- Plunger rod and riser in one: it pushes a siphon's piston down and carries the liquid up.
- Datum: lower end, z = 0.
- Piston hub (ABS): socket 9.96 mm at its floor, z = 0, opening to 10.13 mm at z = 8.
- Elbow (rigid PVC): socket 10.21 mm at z = 363, closing to 9.96 mm at its floor, z = 375.
- Both joints are permanent and leak-tight.
- Load: 30 N of end push, with both ends free to tilt; 1.2 bar inside.
- The narrowest bore elsewhere in the line is 6.1 mm; this piece should not be the bottleneck.
- The user wants to see the liquid. The plunger is taken out for washing and may fall 1 m onto a hard floor.
- 50,000 a year, food contact, up to 40 °C.

Buckling and falls decide this piece. The sockets fix 10 mm outside and 375 mm of length, which leaves the bore and the material.

Clear copolyester bends where acrylic would crack, and it takes solvent cement at both ends. It is less stiff, so the wall has to make up for that. With a 7 mm bore the section has 373 mm⁴, and the tube buckles at π² × 1,450 × 373 / 375² = 38 N, against 30 N. An 8 mm bore would bring that down to 29 N, so 7 mm it is, still wider than the line's 6.1 mm.

The tube is extruded and sawn square, with no further features. In a 1 m fall it may reach its yield point and keep a slight bend; that is to be tested.

The part in FreeCAD (millimetres):

```python
"""Inner tube."""

import FreeCAD as App
import Part
from FreeCAD import Vector

TUBE_D, TUBE_L = 10, 375
TUBE_BORE = 7

outer = Part.makeCylinder(TUBE_D / 2, TUBE_L)
bore = Part.makeCylinder(TUBE_BORE / 2, TUBE_L)

result = outer.cut(bore)
Part.show(result)
```
